This wheel drives one track of a pool robot. 120,000 a year; the same piece serves both sides. x is measured outward from the robot's middle, in mm.

- It turns on a fixed 10 mm axle in two pressed-in flanged bushes, 12.14 outside, 8 long with their 1 mm flange. They run between a fixed face at x 102.7 and a washer at x 128.3.
- A pinion drives it from inside: 16 teeth, module 1.5, 20 degrees, x 106 to 118, its axis 31.5 from the wheel's. Its shaft ends at x 120. Up to 1.5 N m at the pinion.
- The track spans x 103.5 to 143.5, its inner face at radius 52.6. Its teeth are 3 high and 6 wide at the root, x 117 to 140, at 10.96 pitch 1.4 outside that face. It must not walk outward.
- A cap 101.2 across seats at x 144; its barb, 91.8 across, lies at x 142.
- Pool water and sand, no grease.

The axle distance fixes the ring gear: 31.5 = 1.5 × (N − 16)/2, so N is 58. I mould rim, web, hub and ring in one piece of acetal, which takes up little water and runs without grease.

The ring's teeth run from x 104.5 to the web at 121.5, longer than the pinion, and end there in a 2.5 mm cove. At 1.5 N m they carry 125 N. About 2.4 mm of wall stands behind their roots.

Outside, 31 ribs of 3.2 mm stand between the track's teeth: 2π × 54/31 = 10.95 mm, the track's pitch. A flange at x 143.8 stands 1.2 mm over the track's seat and keeps it from walking outward.

The hub, x 104 to 127, has 12 mm seats for the bushes. Six ribs stiffen the 2.5 mm web. A 0.5 mm bead catches the cap's barb; its 35 degree ramp lets the wheel be stripped from the mould.

The model, in CadQuery:

```python
"""Rear wheel, built about its own axis: z here is the brief's x, outward from the robot's middle."""

import math
import cadquery as cq

WALL = 2.5  # thickness of the web
DRAFT = 1  # degrees, wherever the shape gives none
COVE = 1.25
ROOT = 0.7
REAR_R = 57
TRACK_X, TRACK_W = 103.5, 40  # inner edge, width
BAND = 2.8
LUG_H = 2.7
COG_H = 3
REAR_COGS = 31
TRACK_GRIP = 1.1  # the wheels stretch the track by so much in radius: 0.8 %, twice its moulding tolerance
RIM_RIB, RIM_WALL = 3.2, 2.2
WHEEL_FLANGE = 2.3  # over the seat of the unstretched band
BEAD, BEAD_RAMP = 0.5, 35  # the hub cap snaps behind it; the ramp lets the wheel be stripped from its core
FACE_X = 147  # outer face of the hub cap; the wheel's flange ends 0.9 short of it
CAP_X = 144
REAR_WEB_X = 121.5
HUB_X = (104, 127)
AXLE_D = 10
BUSH_D = 12
BUSH_L = 8
BUSH_T = 1
MODULE, BACKLASH, GEAR_DRAFT = 1.5, 0.3, 0.55
RING_TEETH = 58
RING_COVE = 2.5
RING_X = 104.5


def tan(degrees):
    return math.tan(math.radians(degrees))


def polar(radius, degrees):
    return radius * math.cos(math.radians(degrees)), radius * math.sin(math.radians(degrees))


def level(z):
    return cq.Workplane("XY", origin=(0, 0, z))


def ribs(z, a, width, depth, count, start, draft=DRAFT):
    """Radial ribs over the span a that narrow by their draft over the depth, to either side of the level z."""
    return (
        level(z)
        .polarArray((a[0] + a[1]) / 2, start, 360, count)
        .rect(a[1] - a[0], width)
        .extrude(depth, taper=draft)
    )


def tooth_outline(z, module, count, less=0):
    """The room inside a ring gear: involute teeth of 20 degrees with one on +x, so much smaller all round."""
    pitch = module * count / 2
    base = pitch * math.cos(math.radians(20))
    root, tip = pitch - 0.85 * module - less, pitch + 1.25 * module - less
    thick = math.pi * module / 2 + BACKLASH / 2 - 2 * less

    def involute(r):
        return math.sqrt((r / base) ** 2 - 1) - math.acos(base / r)

    def half(r):
        return math.degrees(thick / (2 * pitch) + involute(pitch) - involute(r))

    step = 360 / count
    gear = level(z).moveTo(*polar(root, -half(root)))
    for k in range(count):
        at = k * step
        gear = (
            gear.threePointArc(polar(pitch, at - half(pitch)), polar(tip, at - half(tip)))
            .lineTo(*polar(tip, at + half(tip)))
            .threePointArc(polar(pitch, at + half(pitch)), polar(root, at + half(root)))
            .lineTo(*polar(root, at + step - half(root)))
        )
    return gear.close().val()


def teeth(module, count, start, end):
    """Moulded teeth narrow from start to end by their draft."""
    less = abs(end - start) * tan(GEAR_DRAFT)
    sections = [tooth_outline(start, module, count, -less), tooth_outline(end, module, count)]
    return cq.Workplane(obj=cq.Solid.makeLoft(sections, True))


def rim_radii(radius):
    """Of a wheel: the unstretched band's seat, the floor between the ribs, the bore."""
    seat = radius - LUG_H - BAND
    return seat, seat - COG_H - 0.3, seat - COG_H - 0.3 - RIM_WALL


def wheel(radius, cogs, web, start, phase):
    """Rim, web and hub, with a bead that the hub cap snaps behind. Only its outer flange shows."""
    seat, base, bore = rim_radii(radius)
    edge, lip = TRACK_X + TRACK_W + 0.3, seat + WHEEL_FLANGE
    inboard = base - (CAP_X - 2.5 - start) * tan(0.6)
    profile = [
        (BUSH_D / 2 + 0.4, HUB_X[0]),
        (8.3, HUB_X[0]),
        (8.55, web),
        (inboard - 8, web),
        (inboard - 8, start),
        (inboard, start),
        (base, CAP_X - 2.5),
        (seat + TRACK_GRIP, CAP_X - 2.5),
        (seat + TRACK_GRIP, edge),
        (lip, edge),
        (lip, FACE_X - 1.6),
        (lip - 0.7, FACE_X - 0.9),
        (seat - 0.6, FACE_X - 0.9),
        (seat - 0.6, CAP_X),
        (bore, CAP_X),
        (bore - BEAD, CAP_X - 0.9),
        (bore - BEAD, CAP_X - 1.3),
        (bore, CAP_X - 1.3 - BEAD / tan(BEAD_RAMP)),
        (bore - 0.45, web + WALL),
        (8.5, web + WALL),
        (8.3, HUB_X[1]),
        (BUSH_D / 2 + 0.4, HUB_X[1]),
        (BUSH_D / 2, HUB_X[1] - 0.4),
        (BUSH_D / 2, HUB_X[1] - BUSH_L + BUSH_T),
        (AXLE_D / 2 + 0.5, sum(HUB_X) / 2),
        (BUSH_D / 2, HUB_X[0] + BUSH_L - BUSH_T),
        (BUSH_D / 2, HUB_X[0] + 0.4),
    ]

    def web_corner(e):
        """Both corners on the web's outer side, and the one at the hub on its inner side."""
        if e.geomType() != "CIRCLE":
            return False
        z = e.Center().z
        return abs(z - web - WALL) < 0.01 or (abs(z - web) < 0.01 and e.radius() < 9)

    def rib_root(e):
        """Where the rim's floor meets the ribs and the flange, but for the gap on +x."""
        middle = e.positionAt(0.5)
        return (
            e.Length() > 4
            and bore + 0.5 < math.hypot(middle.x, middle.y) < base + 0.5
            and middle.z > start + 0.5
            and abs(middle.y) > 0.1
        )

    part = cq.Workplane("XZ").polyline(profile).close().revolve(360, (0, 0, 0), (0, 1, 0))
    part = part.edges().filter(web_corner).fillet(COVE)
    part = part.union(
        ribs(CAP_X - 2, (base - 1.2, seat + TRACK_GRIP - 0.04), RIM_RIB, start + 0.5 - CAP_X + 2, cogs, phase, 0.55)
    )
    # the short arcs along the flange go first: the order shapes the corners where the fillets meet
    part = part.edges().filter(rib_root).sort(lambda e: e.Length()).fillet(ROOT)
    return part.union(ribs(web + 2, (7.5, bore + 0.5), 1.7, HUB_X[1] - web - 3, 6, 15))


def ring_room():
    """Beyond the pinion the ring gear's teeth run out into a cove between rim and web."""
    root = MODULE * (RING_TEETH / 2 + 1.25) + 0.3
    return (
        cq.Workplane("XZ")
        .moveTo(15, 0)
        .lineTo(root, 0)
        .lineTo(root, REAR_WEB_X - RING_COVE)
        .tangentArcPoint((root - RING_COVE, REAR_WEB_X), relative=False)
        .lineTo(15, REAR_WEB_X)
        .close()
        .revolve(360, (0, 0, 0), (0, 1, 0))
    )


ring_gear = teeth(MODULE, RING_TEETH, RING_X, REAR_WEB_X).intersect(ring_room())
result = wheel(REAR_R, REAR_COGS, REAR_WEB_X, RING_X, 180).cut(ring_gear)
```
